We need the column that stands inside the bell-shaped rotor of a magnetically levitated vacuum pump and holds its fixed magnets, motor and sensors. Heights are from the base face it stands on.

- Base: boss 130 mm h6, 11 mm high, with 4 mm above it free for wires; six M6 threads on 143 mm, the first at 0°.
- Sensors, 97.95 mm across: 16 to 24 mm, from below, and 141 to 149 mm, from above.
- Steel cores, 98.09 mm across, from above: 30 to 44, 62.5 to 94.5 and 113 to 135 mm. They must stay tight to 95 °C.
- Keys of magnets and sensors, 3 mm wide at 0°, reach a radius of 50.5 mm.
- Bearing cap: rests at 153 mm, bore 104 mm H6; four M4 screws on 114 mm, from 45°.
- Rotor: bore 133 mm from 111 mm up, 209 mm below that.

The rotor radiates at up to 120 °C, and the heat must leave through the base. A 1 g knock puts 91 N on the top core. Vacuum, mildly corrosive gas. 400 a year.

One tube has to centre everything and carry heat down, so it is turned from 6061-T6. Black nickel takes up the rotor's radiation and resists the gas.

The bore is 98 mm, 0.09 mm under the cores. Heated to 140 °C it grows 23.6e-6 × 98 × 120 = 0.28 mm and they drop in. At 20 °C they stress the plain wall by at most 0.09 / 98 × 69,000 = 63 MPa.

A ledge of 92 mm bore, from 24 to 30 mm, stops the lowest core from above and the lower sensor from below. A keyway 3.05 mm wide, broached right through, lines up magnets and sensors.

Outside, 130 mm leaves 1.5 mm to the rotor. The recess over the base's boss is as wide as the tube itself, so a low foot would not join the tube at all. The foot is therefore 33 mm high, which leaves 18 mm of solid metal above the recess. It is 156 mm across, for the six screws.

The long bore and the cap's register are cut in one chucking, so they share an axis.

The model, in FreeCAD:

```python
"""Column."""

import FreeCAD as App
import Part
from FreeCAD import Vector
from math import cos, radians, sin

EDGE = 0.5  # chamfer on turned edges
REGISTER = 0.01  # radial play of the registers between sensors and touchdown bearings
CLEAR = {3: 3.4, 4: 4.5, 6: 6.6, 10: 10.5}  # clearance holes
PITCH = {3: 0.5, 4: 0.7, 6: 1, 8: 1.25, 10: 1.5, 12: 1.75}
TAP_DRILL = {3: 2.5, 4: 3.3, 6: 5, 8: 6.8, 10: 8.5, 12: 10.2}
THREAD = {3: 8, 4: 10, 6: 16, 8: 12, 10: 18, 12: 24}  # depth of blind threads


def polar(r, angle):
    return r * cos(radians(angle)), r * sin(radians(angle))


def circle_of(r, count, start=0):
    return [polar(r, start + 360 * k / count) for k in range(count)]


HUB_Z = 322
CHANNEL_Z = 147
BOSS_R = 65
COLUMN_R, COLUMN_BORE_R, COLUMN_FOOT_R, COLUMN_FOOT_Z, ROOM_Z, BELL_GAP = 65, 49, 78, 180, 162, 2.5
COLUMN_SCREWS = circle_of(71.5, 6, 0)
UPPER_BEARING_Z = 304
CAP_Z, CAP_TOP_Z, CAP_SEAT_R = 300, HUB_Z - BELL_GAP, 52
CAP_SCREWS = circle_of(57, 4, 45)
RETAINER_H, SENSOR_H, SHORT_RING, LONG_RING, UPPER_H, MOTOR_H, LOWER_H = 8, 8, 6, 18.5, 22, 32, 14
RETAINER_Z = UPPER_BEARING_Z - RETAINER_H
UPPER_Z = RETAINER_Z - SENSOR_H - SHORT_RING - UPPER_H
MOTOR_Z = UPPER_Z - LONG_RING - MOTOR_H
LOWER_Z = MOTOR_Z - LONG_RING - LOWER_H
RING_BORE_R = 46
KEY = 3
KEY_PLAY = 0.05
KEYWAY_R = COLUMN_BORE_R + 1.7


def lowered(z, *points):
    return [Vector(p[0], 0, p[1] - z) for p in points]


SECTION = lowered(CHANNEL_Z, (BOSS_R + REGISTER, CHANNEL_Z), (COLUMN_FOOT_R, CHANNEL_Z), (COLUMN_FOOT_R, COLUMN_FOOT_Z), (COLUMN_R, COLUMN_FOOT_Z), (COLUMN_R, CAP_Z),
                  (CAP_SEAT_R - REGISTER, CAP_Z), (CAP_SEAT_R - REGISTER, CAP_Z + 3), (COLUMN_BORE_R, CAP_Z + 3), (COLUMN_BORE_R, LOWER_Z), (RING_BORE_R, LOWER_Z),
                  (RING_BORE_R, LOWER_Z - SHORT_RING), (COLUMN_BORE_R, LOWER_Z - SHORT_RING), (COLUMN_BORE_R, ROOM_Z), (BOSS_R + REGISTER, ROOM_Z))


def chamfered(section):
    """The section's points, with its square outer corners broken."""
    points = []
    for a, b, c in zip(section[-1:] + section[:-1], section, section[1:] + section[:1]):
        back, on = (a - b).normalize(), (c - b).normalize()
        square = on.x * back.z - on.z * back.x > 0.999
        points += [b + back * EDGE, b + on * EDGE] if square else [b]
    return points


def turned(section):
    points = chamfered(section)
    face = Part.Face(Part.makePolygon(points + points[:1]))
    return face.revolve(Vector(0, 0, 0), Vector(0, 0, 1), 360)


def tapped(d, place):
    """A blind thread at the place, drilled three pitches deeper."""
    depth = THREAD[d]
    down = Vector(0, 0, -1)
    return [Part.makeCylinder(d / 2, depth, place, down),
            Part.makeCylinder(TAP_DRILL[d] / 2, depth + 3 * PITCH[d], place, down)]


column = turned(SECTION)
column = column.cut(Part.makeBox(KEYWAY_R, KEY + KEY_PLAY, CAP_TOP_Z - CHANNEL_Z, Vector(0, -(KEY + KEY_PLAY) / 2, 0)))
for x, y in COLUMN_SCREWS:
    column = column.cut(Part.makeCylinder(CLEAR[6] / 2, COLUMN_FOOT_Z - CHANNEL_Z + 2, Vector(x, y, -1)))
for x, y in CAP_SCREWS:
    for tool in tapped(4, Vector(x, y, CAP_Z - CHANNEL_Z)):
        column = column.cut(tool)

result = column
Part.show(result)
```
